- Shelters the air sensor (temperature, humidity, gas) beside a robot's tower. Outdoor use: rain, sun, knocks. 200 a year.
- Datum: foot of the tower's side wall at its rear face, on the deck; x outward, y forward, z up.
- The tower's wall leans 1° inward, and its rear corner is rounded to 22 mm. It has M3 inserts at (y, z) = (62, 35) and (32, 35), and an 8 mm lead hole at (47, 59).
- The sensor, 20 × 22 × 16 mm, sits inside on the same two screws, which are driven from the outer side.
- A vented cover, 78 × 64 mm, closes the outer side. Its centre is at (44, 35), with 2.2 mm tapping screws at ±32, ±26 from there.
- Room: 80 mm outward, where the deck falls away, and 80 mm up, where a side plate begins.

At 200 a year, and with one wall that must follow a leaning tower, I print the box in ASA and paint it. It is printed standing on its roof, so the open side faces up.

It reaches 67.5 mm outward and stands 74 mm high. The front outer corner is cut back at a slant. The roof is 4 mm thick and chamfered so that rain runs off; the free walls are 3 mm. The deck serves as its floor.

Along the tower, the roof's chamfer leaves a gutter almost 3 mm wide and deep. Left empty, it would gather the water that runs down the tower and feed it behind the wall to the lead hole, so it is filled with a bead of polyurethane sealant once the box is screwed on; silicone gives off vapours that can spoil the gas sensor. The outer wall has a notch in its foot as a drain, 8 mm wide and 3 mm high, which is all the height there is below the cover. Without it, rain blown in through the cover would stand on the deck under the humidity sensor.

The wall against the tower is cut to the same 1° lean and lies flush as far as the tower's rounded rear corner. It is only 1.5 mm thick at the foot and 2.8 mm at the top, which is enough because the two screws clamp it between sensor and tower.

The outer wall has a 46 × 36 mm opening for air. Both screws lie within it, so a driver reaches them straight. Tapered bosses behind the wall give the cover's screws a 9 mm depth of plastic.

CAD program (FreeCAD, mm):

```python
"""Air box. Holds the temperature, humidity and gas sensors; it is open below.

Drawn in its place on the robot: the brief's datum is at (-67.5, 282, 398), outward is -x and forward is -y.
"""

import math
import FreeCAD as App
import Part
from FreeCAD import Vector

UP = Vector(0, 0, 1)
LEFT = Vector(1, 0, 0)
RIGHT = Vector(-1, 0, 0)
CLEAR = {2.5: 2.9, 3: 3.4, 4: 4.5, 5: 5.5, 6: 6.6}


def four(x, y, cx=0, cy=0):
    return [(cx + i * x, cy + j * y) for i in (-1, 1) for j in (-1, 1)]


DECK = 398
LEAD_HOLE = 8
TOWER_W = 135
TOWER_BACK = 282
TOWER_CORNERS = (10, 22)
TOWER_DRAFT = 1
TOWER_FRONT = {DECK: 58, 470: 60}  # z: y
AIR_BOX, AIR_BOX_TOP = [(-66, 150), (-116, 150), (-135, 186), (-135, 282), (-66, 282)], 472
AIR_LID_AT = (238, 433)
AIR_LID_SCREWS = four(32, 26, *AIR_LID_AT)
AIR_BOX_SCREWS = [(220, 433), (250, 433)]
AIR_LEAD = (235, 457)
AIR_DRAIN = (8, 3)  # wide, high; it ends where the cover begins


def drill(d, depth, x, spots, way):
    return [Part.makeCylinder(d / 2, depth, Vector(x, y, z), way) for y, z in spots]


def tower_lean(z):
    return (z - DECK) * math.tan(math.radians(TOWER_DRAFT))


def tower_section(z):
    """The half of the tower on the air box's side."""
    side, front, back = tower_lean(z) - TOWER_W / 2, TOWER_FRONT[z], TOWER_BACK - tower_lean(z)
    r0, r1 = TOWER_CORNERS
    k = 1 - math.sqrt(0.5)
    a = Vector(0, front, z)
    b = Vector(side + r0, front, z)
    c = Vector(side, front + r0, z)
    d = Vector(side, back - r1, z)
    e = Vector(side + r1, back, z)
    f = Vector(0, back, z)
    return Part.Wire([
        Part.LineSegment(a, b).toShape(),
        Part.Arc(b, Vector(side + k * r0, front + k * r0, z), c).toShape(),
        Part.LineSegment(c, d).toShape(),
        Part.Arc(d, Vector(side + k * r1, back - k * r1, z), e).toShape(),
        Part.LineSegment(e, f).toShape(),
        Part.LineSegment(f, a).toShape(),
    ])


tower = Part.makeLoft([tower_section(z) for z in TOWER_FRONT], True, True)
lid_x, lid_y, lid_z = AIR_BOX[2][0], *AIR_LID_AT

points = [Vector(x, y, DECK) for x, y in AIR_BOX]
outline = Part.Face(Part.makePolygon(points + points[:1]))
box = outline.extrude(UP * (AIR_BOX_TOP - DECK))
box = box.makeFillet(4, [e for e in box.Edges if e.BoundBox.ZLength > 1])
# along the tower it takes a bead of polyurethane sealant
box = box.makeChamfer(3, [e for e in box.Edges if e.CenterOfMass.z > AIR_BOX_TOP - 1])

box = box.cut(outline.makeOffset2D(-3, join=2).extrude(UP * (AIR_BOX_TOP - 4 - DECK)))
box = box.fuse([Part.makeCone(6, 3.5, 6, Vector(lid_x + 3, y, z), LEFT) for y, z in AIR_LID_SCREWS])
box = box.removeSplitter()
box = box.cut(tower)

window = Part.makeBox(5, 46, 36, Vector(lid_x - 1, lid_y - 23, lid_z - 18))
window = window.makeFillet(17, [e for e in window.Edges if e.Length < 6])
drain = Part.makeBox(5, AIR_DRAIN[0], 2 * AIR_DRAIN[1], Vector(lid_x - 1, lid_y - AIR_DRAIN[0] / 2, DECK - AIR_DRAIN[1]))
holes = drill(1.75, 10, lid_x, AIR_LID_SCREWS, LEFT)
holes += drill(CLEAR[3], 3, AIR_BOX[0][0], AIR_BOX_SCREWS, RIGHT)
holes += drill(LEAD_HOLE, 3, AIR_BOX[0][0], [AIR_LEAD], RIGHT)

result = box.cut([window, drain] + holes).removeSplitter()
Part.show(result)
```
